A sitter leans on this band, which spans two back posts of a folding chair. Measure from its middle.

The posts are 25 mm round, 576 mm apart on their axes at mid-height, and each leans outward by 2° toward the top. They end 75.5 mm above the middle. Each has a hole for a 4 mm blind shank on its outer face, 66 mm below the middle, with a 9 mm washer under the head. The armrests' tops lie 89 mm below the middle; stay clear of them.

Bought tape, 40 x 0.5 mm, will bind the long edges and close the tops. Leaning back means 330 N rearward, which pulls about 475 N along the band. The band must slide onto the posts from above, and go slack and fold with the chair. Sun and rain; 50,000 a year.

The posts are plain tubes, so a pocket at each end is the simplest hold. I cut the band from 0.5 mm coated 600D polyester, turn each end back into a pocket and sew it with a 20 mm lap. The returned ply lies behind, so the sitter feels a smooth face.

The pockets' inside radius is 13.5 mm, 1 mm over the post, which lets them slide on while the chair is half folded. On the open chair the posts' tops stand about 13 mm too far apart for the lower edge of the band as sewn: 10 mm from their lean and 3 mm from the shorter sewing below. The pockets lean with the posts, so the band is about 10 mm wider at the top than at the bottom and bears on them evenly over its whole height. Sewn to the size at which it sits on the open chair, it would only touch the posts and not be taut. So the model has the band as sewn, 3 mm shorter between the pockets, and the posts stretch it.

It is 152 mm high. Its lower edge stays about 13 mm above the armrests, and its upper edge just covers the posts' ends. The 475 N pull is then 3.1 N per mm of height.

A 5.5 mm hole in the outer side of each pocket, 10 mm above the lower edge, takes the shank with room to line up; the washer covers it.

The model, in OpenSCAD:

```openscad
// Back band.

$fn = 96;

TUBE = 25;
PIVOT = 120;
LINK_PIVOT = 380;
BAND_RIVET = 596;
OPEN = 35.5;
TO_CROSSING = 300;
TO_LINK = 418;
LINK = TO_LINK - (LINK_PIVOT - PIVOT);
CLOTH = 0.5;
CREASE = 2;  // radius where a sleeve leaves its seam
LAP = 20;  // seam behind each sleeve, with three rows of stitches
BAND_BOTTOM = 586;
BAND_TOP = 738;
BAND_SLOPE = 18;
BAND_PRELOAD = 3;  // the band is sewn so much shorter than it sits, and the posts stretch it
POCKET = 13.5;  // inside radius
BAND_HOLE = 5.5;
TAPE_PRESSED = 0.3;  // between a tube and the taut cloth
WASHER = 1;
STAGGER = (TUBE + WASHER) / 2;
HALF = TO_CROSSING * cos(OPEN);
REACH_X = (2 * TO_CROSSING - TO_LINK) * cos(OPEN);
REACH_Z = TO_LINK * sin(OPEN);
REACH = norm([REACH_X, REACH_Z]);
SPAN = LINK_PIVOT - PIVOT;
LEAN = acos((pow(REACH, 2) + pow(SPAN, 2) - pow(LINK, 2)) / (2 * REACH * SPAN)) - atan2(REACH_X, REACH_Z);
BAND_HEIGHT = BAND_TOP - BAND_BOTTOM;
BAND_MIDDLE = (BAND_TOP + BAND_BOTTOM) / 2;
POST_X = HALF + (BAND_MIDDLE - PIVOT) * sin(LEAN) + TUBE * cos(LEAN);
BAND_HALF = norm([POST_X, STAGGER]) - BAND_PRELOAD / 2;  // as sewn
PLY = CLOTH / 2;  // from a seam's middle to the middle of a ply
eps = 0.01;

// A drop-shaped loop of cloth: how far its seam lies from its centre.
function loop(radius, slope) =
    (radius + CLOTH / 2 + CREASE - (PLY + CREASE) * cos(slope)) / sin(slope);

BAND_SETBACK = loop(POCKET, BAND_SLOPE);
POCKET_SHIFT = TUBE / 2 + TAPE_PRESSED - POCKET;
seam_end = -BAND_SETBACK - LAP;

// One side of the cloth round the origin, from the upper ply at the seam to the lower one.
function drop(radius, crease) =
    let (
        crease_steps = ceil($fn * BAND_SLOPE / 360),
        sweep = 180 + 2 * BAND_SLOPE,
        steps = ceil($fn * sweep / 360),
        upper = [
            for (i = [0 : crease_steps])
                let (angle = BAND_SLOPE * i / crease_steps)
                [-BAND_SETBACK + crease * sin(angle), PLY + CREASE - crease * cos(angle)]
        ],
        round = [
            for (i = [0 : steps])
                let (angle = sweep / 2 - sweep * i / steps)
                [radius * cos(angle), radius * sin(angle)]
        ],
        lower = [for (i = [crease_steps : -1 : 0]) [upper[i][0], -upper[i][1]]]
    )
    concat(upper, round, lower);

// Where the panel meets the seam of its pocket, tucked in by eps.
function band_corner(z) =
    let (x = POCKET_SHIFT + seam_end + eps)
    [BAND_HALF + x * cos(LEAN) + z * sin(LEAN), z * cos(LEAN) - x * sin(LEAN)];

// The pocket: its two plies meet in a seam toward -x
module pocket() {
    // in the band, leaning with its post
    translate([BAND_HALF, 0, 0])
        rotate([0, LEAN, 0])
            translate([POCKET_SHIFT, 0, 0])
                difference() {
                    linear_extrude(height = BAND_HEIGHT, center = true)
                        difference() {
                            polygon(concat(
                                [[seam_end, CLOTH]],
                                drop(POCKET + CLOTH, CREASE - PLY),
                                [[seam_end, -CLOTH]]
                            ));
                            polygon(drop(POCKET, CREASE + PLY));
                        }
                    // rivet hole
                    translate([0, 0, BAND_RIVET - BAND_MIDDLE])
                        rotate([0, 90, 0])
                            cylinder(h = TUBE, d = BAND_HOLE);
                }
}

// The panel's face looks toward +y; the seams lie behind
module panel() {
    low = band_corner(-BAND_HEIGHT / 2);
    high = band_corner(BAND_HEIGHT / 2);
    translate([0, CLOTH, 0])
        rotate([90, 0, 0])
            linear_extrude(height = CLOTH)
                polygon([[-low[0], low[1]], low, high, [-high[0], high[1]]]);
}

module band() {
    union() {
        panel();
        pocket();
        mirror([1, 0, 0]) pocket();
    }
}

band();
```
